Inside a robot's wrist, a ball bearing 35 × 80 × 21 backs up a bevel gear. Its outer ring sits in an 80 mm bore and must not creep back.
- The gear always thrusts the bearing backward, with up to about 0.9 kN.
- Behind it the bore is empty for 76.0 mm, up to the end of an 80 mm spigot on the next unit.
- That unit's flange must close metal to metal on the housing.
- A 40 mm shaft turns through the middle. The bearing's outer ring is 65.6 mm inside; its inner ring turns.
- The gear's position is set by shims, so the stop must be repeatable.
- Greased and closed in. 300 a year.

The spigot is already there as a fixed stop, so a plain sleeve between it and the bearing is enough. A circlip would need a groove deep in the bore.

Length matters most. At 75.88 mm the sleeve is 0.12 mm shorter than the space, so the flange always closes first. The thrust keeps bearing and sleeve against the spigot, and the shims are chosen in that state. The length is held within a zone of 0.04 mm.

The outside is 79.8 mm, which slides into the 80 mm bore. The inside is 70 mm, so the sleeve touches only the bearing's outer ring and stands 15 mm clear of the shaft. At 0.9 kN its section of 1,150 mm² sees under 1 MPa, so mild steel tube does, turned with both ends square.

The model, in build123d:

```python
"""Bearing spacer. z = 0 is the apex of the bevel gears and z points from the spigot to the bearing: the spigot ends at z = -170, the bearing's back is at z = -94.
The sleeve is drawn touching the bearing, with the 0.12 mm gap at the spigot."""

import math
from typing import NamedTuple
from build123d import *

CLEARANCE = {3: 3.4, 4: 4.5, 5: 5.5, 6: 6.6, 8: 9, 10: 11, 12: 13.5, 16: 17.5}  # ISO 273, medium
LEAD_IN = 0.8  # chamfer on the outside corners of turned pieces
PRESS = 0.012  # interference of a bearing's seat (k5 on a shaft, M6 in a gear) and of a keyed hub; twice that on the two drive tubes. Hubs go on at 120 C
SLIDE = 0.04
TOOLING_SINK = (16, 7)
DRILL_POINT = 118


class Reducer(NamedTuple):
    """Two-stage cycloidal unit with main bearings and lip seal. Its output face lies on z = 0; depths go down from there."""
    ratio: int
    rated: int  # N m
    kg: float
    out_r: float
    out_depth: float
    spigot_r: float
    bore_r: float
    case_r: float
    flange: tuple  # depths of the case flange's two faces
    pilot_r: float
    length: float
    case_m: int
    case_points: list
    out_m: int
    out_points: list
    case_pin: tuple  # the dowels that clock case and output: diameter, point
    out_pin: tuple

    @property
    def core_r(self):
        """Where the carrier turns in the case."""
        return 0.84 * self.pilot_r


class Mitre(NamedTuple):
    """Straight mitre gear: apex at the origin, hub toward +z, a tooth and the keyway on +x."""
    module: float
    teeth: int
    face: float
    hub_r: float
    back: float
    bore: float
    key: int
    tight: float = 0


def polar(r, angle):
    return r * math.cos(math.radians(angle)), r * math.sin(math.radians(angle))


def ring(r, count, start=0.0):
    return [polar(r, start + 360 * k / count) for k in range(count)]


def arcs(r, groups, each, step, start):
    """Holes in groups round a circle; start is the middle of the first group."""
    return [polar(r, start + 360 * g / groups + step * (k - (each - 1) / 2)) for g in range(groups) for k in range(each)]


def face(way, at, about=(0, 0, 0)):
    """The plane that looks along way at that coordinate; on upright faces its y is the piece's z."""
    k, sign = "XYZ".index(way[1]), 1 if way[0] == "+" else -1
    origin, normal = list(about), [0, 0, 0]
    origin[k], normal[k] = at, sign
    return Plane(tuple(origin), ((0, sign, 0), (-sign, 0, 0), (1, 0, 0))[k], tuple(normal))


FOREARM_LENGTH = 1175
WRIST_LENGTH = 240
SPIGOT = 5
REDUCER_6 = Reducer(31, 490, 7, 58, 22, 25, 12, 79, (14, 36), 61, 64, 6, ring(71, 12, 15), 8, arcs(50, 6, 2, 24, 30), (6, polar(71, 90)), (8, polar(50, 0)))
OUTPUT_4 = face("+Z", 1000)
OUTPUT_6 = face("+Z", 218)
SLIDER_ROD = (25, 312)
CRUSH_TUBE, CRUSH_COLLAR = (35, 2.5, 62), 4
SPOT_FACE = (50, 2)  # under the washers of the anchors
TUBE_R = 45
TUBE_BORE = 40
TUBE_FLANGE = (65, 8)
TUBE_LENGTH = 240
TUBE_NOSE = (2.5, 7)
MAIN_CAP_R, WRIST_CAP_R, CAP_THICK = 24, 15, 10  # caps that draw the pinions against the shoulders of their shafts
TRUNNION = (-268, 350, 637)
TRUNNION_BOSS = (40, 152, 187)
TRUNNION_BEARING = (25, 42, 20)
TRUNNION_ROOM, TRUNNION_PLAY = (18, 21), 0.4  # behind the outer ring: radius, depth in the boss; the pins' ends locate the barrel sideways on its floor
BUSH_D, BUSH_LENGTH, ROD_D, ROD_THREAD = 60, 100, 50, (36, 3)
BUSH_PRESS, ROD_PLAY = 0.03, 0.1  # pressing closes the bush, and chrome thickens the rod: 0.07 of play is left
ROD_ENDS, RELIEF = (54, 44), (31.5, 6)  # threaded ends; diameter and width of their reliefs
EYE_WIDTH = 56
EYE_BEARING = (50, 90, 28)
ROD_LENGTH = 390  # between its shoulders
EYE_COVER = (57, 9)
EYE_SEAL = (60, 80, 8)
PIN_SHANK, PIN_PRESS, PIN_WASHER = (EYE_SEAL[0], 49), 0.07, (30, 6)  # diameter, depth in the arm, where it is shrunk in cold; radius, thickness
YOKE_ARM = (189, 223)
TRUNNION_CAP = (31, 9)
LOBE_PAD = (42, -237)
PINION_BEARING = (35, 80, 21)
CROSS_BEARING = (17, 40, 12)
SHIM = 1
SMALL_MITRE = Mitre(2.5, 20, 11, 13, 38, 17, 5)
MITRE_PINION = Mitre(2.5, 28, 12, 23, 72, 35, 6, PRESS)
MITRE_NOSE = 19
WRIST_BACK = OUTPUT_4.origin.Z - FOREARM_LENGTH
WRIST_ROOM_END = 34
CROSS_BEARINGS, CROSS_SHOULDER_D = (SMALL_MITRE.back + SHIM, 62), 35  # x of the two bearings on each cross shaft
CHEEK_FLOOR = 80
CROSS_SHAFT_END = 99
CROSS_COLLAR_D = 22
CARTRIDGE_D = 56
CARTRIDGE_FLANGE = (84, 72)
FLANGE_R, FLANGE_RECESS = 80, (40, 8)  # ISO 9409-1-125-6-M10, with its recess of 80 H7
FLANGE_THICK = WRIST_LENGTH - OUTPUT_6.origin.Z
ADD = Mode.ADD
CUT = Mode.SUBTRACT


def outline(points):
    """A closed outline; a third number rounds that corner."""
    area = sum(a[0] * b[1] - b[0] * a[1] for a, b in zip(points, points[1:] + points[:1]))
    with BuildSketch() as sketch:
        Polygon(*[p[:2] for p in (points if area > 0 else points[::-1])], align=None)
        for x, y, *radius in points:
            if radius:
                fillet(sketch.vertices().sort_by_distance((x, y, 0))[0], radius[0])
    return sketch.sketch


def turn(profile, plane=Plane.XY, mode=ADD):
    """Revolves (r, z) points, or a sketch of them, about the plane's z."""
    sketch = outline(profile) if isinstance(profile, list) else profile
    return revolve(plane.location * (Plane.XZ * sketch), Axis(plane.origin, plane.z_dir), mode=mode)


def tap_drill(holes):
    return round(holes.d - holes.pitch + 0.01, 1)


def drilled_depth(holes):
    """Blind threads are drilled three pitches deeper."""
    return holes.depth + holes.blind * 3 * holes.pitch


def drill(*patterns):
    tools = []
    for holes in patterns:
        r, (head_d, head_depth) = holes.d / 2, holes.head
        cone = (head_d / 2 - r) / math.tan(math.radians(DRILL_POINT / 2)) * (holes.head == TOOLING_SINK)
        (near, far), wide = holes.broken, head_d / 2 or r
        mouth = [(0, 0), (wide + near, 0)] + [(wide, -near)] * bool(near) + [(wide, -head_depth), (r, -head_depth - cone)] * bool(head_d)
        if holes.head == SPOT_FACE:
            mouth[-1:] = [(r + near, -head_depth), (r, -head_depth - near)]
        pilot = tap_drill(holes) / 2
        end = [(pilot, -holes.depth), (pilot, -drilled_depth(holes))] if holes.blind and holes.pitch else []
        tool = turn(mouth + [(r, far - holes.depth)] * bool(far) + [(r + far, -holes.depth)] + end + [(0, -drilled_depth(holes) if end else -holes.depth)], mode=Mode.PRIVATE)
        tools += [holes.plane.location * Pos(point) * tool for point in holes.points]
    if tools:
        add(tools, mode=CUT)


def chamfered(profile, size=LEAD_IN):
    """A turned profile with its outside corners broken."""
    area = sum(a[0] * b[1] - b[0] * a[1] for a, b in zip(profile, profile[1:] + profile[:1]))
    out = []
    for a, b, c in zip(profile[-1:] + profile[:-1], profile, profile[1:] + profile[:1]):
        u, v = Vector(a[:2]) - Vector(b[:2]), Vector(c[:2]) - Vector(b[:2])
        if len(b) == 2 and b[0] > 0 and u.cross(v).Z * area < 0 and abs(u.dot(v)) < 1e-6 and min(u.length, v.length) > 2 * size:
            out += [tuple(Vector(b) + w.normalized() * size)[:2] for w in (u, v)]
        else:
            out.append(b)
    return out


CRANK_COLLAR = LOBE_PAD[1] - TRUNNION[0] - EYE_BEARING[2] / 2
TRUNNION_PIN = YOKE_ARM[1] - TRUNNION_BOSS[2] + TRUNNION_ROOM[1] - TRUNNION_PLAY
SPACER_BORE_R = 35
SPACER_ENDS = (WRIST_BACK + SPIGOT + 0.12, -MITRE_PINION.back - SHIM - PINION_BEARING[2])  # the mesh thrusts the pinion against the spacer, and is shimmed so
EYE_LIP = (EYE_WIDTH - EYE_BEARING[2]) / 2
TURNED = {name: chamfered(profile) for name, profile in {
    "tool flange": [(0, SPIGOT + 1), (REDUCER_6.spigot_r, SPIGOT + 1), (REDUCER_6.spigot_r, 0), (FLANGE_R, 0), (FLANGE_R, FLANGE_THICK), (FLANGE_RECESS[0], FLANGE_THICK),
                    (FLANGE_RECESS[0], FLANGE_THICK - FLANGE_RECESS[1]), (0, FLANGE_THICK - FLANGE_RECESS[1])],
    "guard tube": [(TUBE_BORE, -TUBE_LENGTH), (TUBE_R - TUBE_NOSE[0], -TUBE_LENGTH), (TUBE_R - SLIDE, TUBE_NOSE[1] - TUBE_LENGTH), (TUBE_R - SLIDE, 0), (TUBE_FLANGE[0], 0), TUBE_FLANGE, (TUBE_BORE, TUBE_FLANGE[1])],
    "bearing spacer": [(SPACER_BORE_R, SPACER_ENDS[0]), *[(PINION_BEARING[1] / 2 - 0.1, z) for z in SPACER_ENDS], (SPACER_BORE_R, SPACER_ENDS[1])],
    "crush tube": [(CRUSH_TUBE[0] / 2 - CRUSH_TUBE[1], 0), (CRUSH_TUBE[0] / 2, 0), (CRUSH_TUBE[0] / 2, CRUSH_TUBE[2]), (SLIDER_ROD[0] / 2 + 0.1, CRUSH_TUBE[2]),
                   *[(r, CRUSH_TUBE[2] - CRUSH_COLLAR) for r in (SLIDER_ROD[0] / 2 + 0.1, CRUSH_TUBE[0] / 2 - CRUSH_TUBE[1])]],
    "cartridge": [(CROSS_SHOULDER_D / 2, WRIST_ROOM_END), *[(r, z) for r, zs in (((CARTRIDGE_D - SLIDE) / 2, (WRIST_ROOM_END, CARTRIDGE_FLANGE[1])), (CARTRIDGE_FLANGE[0] / 2, (CARTRIDGE_FLANGE[1], CHEEK_FLOOR)),
                                                                                (CROSS_BEARING[1] / 2, (CHEEK_FLOOR, CROSS_BEARINGS[0]))) for z in zs], (CROSS_SHOULDER_D / 2, CROSS_BEARINGS[0])],
    "cross shaft": [(0, MITRE_NOSE), *[(d / 2, z) for d, zs in ((CROSS_BEARING[0] + PRESS, (MITRE_NOSE, CROSS_BEARINGS[0] + CROSS_BEARING[2])), (CROSS_COLLAR_D, (CROSS_BEARINGS[0] + CROSS_BEARING[2], CROSS_BEARINGS[1])),
                                                                 (CROSS_BEARING[0] + PRESS, (CROSS_BEARINGS[1], CROSS_SHAFT_END))) for z in zs], (0, CROSS_SHAFT_END)],
    "crank pin": [(CLEARANCE[12] / 2, -PIN_SHANK[1]), ((PIN_SHANK[0] + PIN_PRESS) / 2, -PIN_SHANK[1]), ((PIN_SHANK[0] + PIN_PRESS) / 2, CRANK_COLLAR), ((EYE_BEARING[0] - SLIDE) / 2, CRANK_COLLAR),
                  ((EYE_BEARING[0] - SLIDE) / 2, CRANK_COLLAR + EYE_BEARING[2] - 0.5), (CLEARANCE[12] / 2, CRANK_COLLAR + EYE_BEARING[2] - 0.5)],
    "pin washer": [(CLEARANCE[12] / 2, 0), (PIN_WASHER[0], 0), PIN_WASHER, (CLEARANCE[12] / 2, PIN_WASHER[1])],
    **{name: [(CLEARANCE[8] / 2, 0), (r, 0), (r, CAP_THICK), (CLEARANCE[8] / 2, CAP_THICK)] for name, r in (("main pinion cap", MAIN_CAP_R), ("wrist pinion cap", WRIST_CAP_R))},
    "eye cover": [(0, 5), (39, 5), (39, -EYE_LIP), (EYE_BEARING[1] / 2 - 0.1, -EYE_LIP), (EYE_BEARING[1] / 2 - 0.1, 0), (EYE_COVER[0], 0), EYE_COVER, (0, EYE_COVER[1])],
    "trunnion pin": [(0, -TRUNNION_PIN), ((TRUNNION_BEARING[0] - SLIDE) / 2, -TRUNNION_PIN), ((TRUNNION_BEARING[0] - SLIDE) / 2, 0), (TRUNNION_CAP[0], 0), TRUNNION_CAP, (0, TRUNNION_CAP[1])],
    "rod bush": [(ROD_D / 2, 0), ((BUSH_D + BUSH_PRESS) / 2, 0), ((BUSH_D + BUSH_PRESS) / 2, BUSH_LENGTH), (ROD_D / 2, BUSH_LENGTH)],
    "rod": [(0, -ROD_ENDS[0]), (ROD_THREAD[0] / 2, -ROD_ENDS[0]), (ROD_THREAD[0] / 2, -RELIEF[1]), (RELIEF[0] / 2, -RELIEF[1]), (RELIEF[0] / 2, 0), ((ROD_D - ROD_PLAY) / 2, 0),
            ((ROD_D - ROD_PLAY) / 2, ROD_LENGTH), (RELIEF[0] / 2, ROD_LENGTH), (RELIEF[0] / 2, ROD_LENGTH + RELIEF[1]), (ROD_THREAD[0] / 2, ROD_LENGTH + RELIEF[1]),
            (ROD_THREAD[0] / 2, ROD_LENGTH + ROD_ENDS[1]), (0, ROD_LENGTH + ROD_ENDS[1])],
}.items()}
name = "bearing spacer"
holes = None

with BuildPart() as piece:
    turn(TURNED[name])
    drill(*(holes or {}).values())

result = piece.part
```
